- Datum: joint face on the motor's rear casing, z rearward, y up.
- Job: closes the motor's rear, centres the encoder and carries the signal socket.
- Rear casing: bore 80, 4.5 deep; four M4 threads on a 93 circle at 40°, 140°, 220° and 320°.
- Encoder: body 37 across, reaching z 29.5. Two ears rest at z 12.5, with M3 screws at x ±24.5. Its plug stands on top, 10 wide, from z 13.5 to 17.5 and up to y 21. It enters from the front and must run true to the shaft.
- Socket plate on top at y 48.5, bedded in flange sealant: 24 wide, centred at z 13.5, M3 screws at x ±23.5. Its cable window, 18 across and 13 along z, is centred at x -6.
- Leads need a loop of about 33 mm radius inside, so that the cover can be drawn off and unplugged.
- Dust and water jets, IP65. 2,000 a year.

A thin closed shell with a neck, bosses and a cup suits die casting in A380. The faces that align something are then machined.

- The pilot is 79.96 mm and the encoder's bore 37.08 mm. Both are turned about the same axis, so the encoder follows the shaft.
- An O-ring groove in the pilot seals the joint. Four ears take the M4 screws.
- The wide front part, with 3 mm walls, leaves room for the lead loop. Behind z 15.5 it steps down to a cup round the encoder, and the whole ends at z 34.
- The neck is about 55 mm wide and faced at y 48.5. Its chamber opens into the cover, so leads rise straight through the plate's window. It also opens the top of the cup, where the encoder's plug slides in.
- Bosses at both ends of the neck hold the M3 threads. They are blind, so water cannot follow the screws.
- The walls have draft, and the neck's chamber is formed by a slide.

The part in build123d (millimetres):

```python
"""Encoder cover."""

import math
from collections import namedtuple
from functools import cache
from build123d import *

Corner = namedtuple("Corner", "kind size")
Drilling = namedtuple("Drilling", "d depth thread thread_depth mouth point reamed", defaults=(0, 0, 0.3, 140, False))
FLAT = 180


def rnd(radius):
    return Corner("round", radius)


def cham(length):
    return Corner("chamfer", length)


def tan(degrees):
    return math.tan(math.radians(degrees))


def polar(radius, degrees):
    return radius * math.cos(math.radians(degrees)), radius * math.sin(math.radians(degrees))


def spot(origin, outward):
    """The mouth of a hole."""
    return Plane(origin, z_dir=outward).location


FORWARD = (0, 0, -1)
UP = (0, 1, 0)
DOWN = (0, -1, 0)
FAR = (1, 0, 0)
HOUSING_AT, HOUSING_L, REAR_L = 70, 62, 39.5
REAR_AT = HOUSING_AT + HOUSING_L
COVER_AT = REAR_AT + REAR_L
GLAND_DEPTH = 1.2
GLAND_W = 2
SLIP = 0.02
COVER_PILOT_R, COVER_PILOT_L, COVER_GLAND = 40, 4, -3
COVER_SCREW_R, COVER_SCREW_ANGLES = 46.5, (40, 140, 220, 320)
COVER_SCREWS = [polar(COVER_SCREW_R, a) for a in COVER_SCREW_ANGLES]
ENCODER_R = 18.5
ENCODER_L = 17
ENCODER_EARS = 24.5
ENCODER_SEAT = 12.5
COVER_L, COVER_WALL, COVER_FLANGE_R, COVER_FLANGE_T, COVER_EAR_D, CUP_OUTSIDE_R = 34, 3, 44, 4, 9, 22.5
CUP_R, CUP_CAST_R, CUP_END = ENCODER_R + 0.04, ENCODER_R - 1, ENCODER_SEAT + ENCODER_L + 0.5
COVER_OUTSIDE = [(COVER_PILOT_R - 0.2, COVER_FLANGE_T, rnd(1.5)), (COVER_PILOT_R - 0.6, ENCODER_SEAT + COVER_WALL, rnd(4)),
                 (CUP_OUTSIDE_R, ENCODER_SEAT + COVER_WALL, rnd(1.5)), (CUP_OUTSIDE_R - 0.8, COVER_L, rnd(4))]
COVER_ROOM = [(COVER_PILOT_R - COVER_WALL, -COVER_PILOT_L), (COVER_PILOT_R - COVER_WALL - 0.8, ENCODER_SEAT, rnd(1.5))]
CUP_BORE = [(CUP_R, ENCODER_SEAT, cham(0.5)), (CUP_R, CUP_END), (CUP_CAST_R + 0.04, CUP_END)]  # centres the encoder
CUP_FLOOR = [(CUP_CAST_R, COVER_L - COVER_WALL, rnd(0.8)), (0, COVER_L - COVER_WALL)]
NECK_W, NECK_L, NECK_TOP, NECK_FLOOR, NECK_SCREWS, NECK_FRONT_WALL = 54, 24, 48.5, 7, 23.5, 4
COVER_HOLES = {
    "screw hole": (Drilling(4.5, COVER_FLANGE_T + 0.5), [spot((*p, 0), FORWARD) for p in COVER_SCREWS]),
    "encoder thread": (Drilling(2.5, 8.5, 3, 7), [spot((s * ENCODER_EARS, 0, ENCODER_SEAT), FORWARD) for s in (-1, 1)]),
    "neck thread": (Drilling(2.5, 10.5, 3, 8.5), [spot((s * NECK_SCREWS, NECK_TOP, 13.5), UP) for s in (-1, 1)]),
}
BLOCK_AT = COVER_AT + 13.5


def outline(points):
    """A closed outline; a point's third item rounds or chamfers its corner."""
    area = sum(a[0] * b[1] - b[0] * a[1] for a, b in zip(points, [*points[1:], points[0]]))
    with BuildSketch() as sketch:
        Polygon(*[p[:2] for p in points][::1 if area > 0 else -1], align=None)
        for x, y, corner in (p for p in points if len(p) == 3):
            vertex = min(sketch.vertices(), key=lambda v: math.hypot(v.X - x, v.Y - y))
            (fillet if corner.kind == "round" else chamfer)(vertex, corner.size)
    return sketch.sketch


def half_section(points):
    """The (radius, z) outline of a round shape."""
    return Plane.XZ * outline(points)


def ring_section(inner, outer, start, end, edge=0):
    corner = (cham(edge),) if edge else ()
    return half_section([(inner, start, *corner), (outer, start, *corner), (outer, end, *corner), (inner, end, *corner)])


def gland(bore_r, start):
    """An O-ring groove in a spigot."""
    return ring_section(bore_r - GLAND_DEPTH, bore_r + 0.5, start, start + GLAND_W)


def symmetric(half):
    return [*half, *[(-p[0], *p[1:]) for p in reversed(half) if p[0]]]


@cache
def drilled(hole, approach=0.5):
    """The room that a drill, its tap and its countersink clear, from Z = 0 down."""
    r, top = hole.d / 2, (hole.thread or hole.d) / 2
    mouth = [(top + hole.mouth, approach), (top + hole.mouth, 0), (top, -hole.mouth)] if hole.mouth else [(top, approach)]
    thread = [(top, -hole.thread_depth), (r, -hole.thread_depth)] if hole.thread else []
    tip = 0 if hole.point == FLAT else r / tan(hole.point / 2)
    with BuildPart() as room:
        revolve(half_section([(0, approach), *mouth, *thread, (r, -hole.depth), (0, -hole.depth - tip)]), Axis.Z)
    return room.part


def holes(table):
    return [place * drilled(hole, 15 if name == "plug seat" else 0.5) for name, (hole, places) in table.items() for place in places]


def cover_outside(stock=0):
    """The cover's skin, without its pilot; stock lies on the two joint faces."""
    with BuildPart() as cover:
        with BuildSketch(Plane.XY.offset(-stock)) as flange:
            Circle(COVER_FLANGE_R)
            for angle in COVER_SCREW_ANGLES[:2]:
                SlotCenterToCenter(2 * COVER_SCREW_R, COVER_EAR_D, rotation=angle)
            fillet([v for v in flange.vertices() if abs(v.Y) > 1 and math.hypot(v.X, v.Y) < COVER_FLANGE_R + 0.5], 2)
        extrude(amount=COVER_FLANGE_T + stock)
        draft(cover.faces().filter_by(Plane.XY, reverse=True), Plane.XY, 3)
        revolve(half_section([(0, 1), (COVER_PILOT_R + 2, 1), (COVER_PILOT_R + 2, COVER_FLANGE_T), *COVER_OUTSIDE, (0, COVER_L)]), Axis.Z)
        with BuildSketch(Plane.XY.offset(-stock)):
            with Locations((0, 1 - stock * tan(1))):
                RectangleRounded(NECK_W + 1 + 2 * stock * tan(1), NECK_TOP + 4, 2, align=(Align.CENTER, Align.MIN))
        extrude(amount=NECK_L + stock, taper=1)
        split(bisect_by=Plane((0, NECK_TOP + stock, 0), z_dir=DOWN))
        with BuildSketch(Plane.XY.offset(ENCODER_SEAT)):
            with GridLocations(2 * ENCODER_EARS, 0, 2, 1):
                Circle(3.6)
        extrude(amount=11, taper=2)
    return cover.part


@cache
def neck_room():
    """The wiring chamber, between the two screw bosses."""
    end, side, boss = NECK_W / 2 - COVER_WALL + 0.3, NECK_L / 2 - COVER_WALL + 0.5, BLOCK_AT - COVER_AT - NECK_L / 2
    half = [(end, NECK_FRONT_WALL - NECK_L / 2, rnd(2.3)), (end, boss - 3.5, rnd(2.3)), (NECK_SCREWS - 3.8, boss - 3.5, rnd(1)), (NECK_SCREWS - 3.8, side, rnd(2.3))]
    with BuildPart() as room:
        extrude(Plane((0, NECK_TOP + 1, NECK_L / 2), x_dir=FAR, z_dir=DOWN) * outline(symmetric(half)), NECK_TOP + 1 - NECK_FLOOR, taper=1.5)
    return room.part


with BuildPart() as cover:
    add(cover_outside())
    revolve(half_section([(0, -COVER_PILOT_L), (COVER_PILOT_R - SLIP, -COVER_PILOT_L, cham(0.3)), (COVER_PILOT_R - SLIP, 0), (0, 0)]), Axis.Z)
    revolve(half_section([(0, -COVER_PILOT_L), *COVER_ROOM, *CUP_BORE, *CUP_FLOOR]), Axis.Z, mode=Mode.SUBTRACT)
    revolve(gland(COVER_PILOT_R, COVER_GLAND), Axis.Z, mode=Mode.SUBTRACT)
    add(neck_room(), mode=Mode.SUBTRACT)
    add(holes(COVER_HOLES), mode=Mode.SUBTRACT)

result = cover.part
```
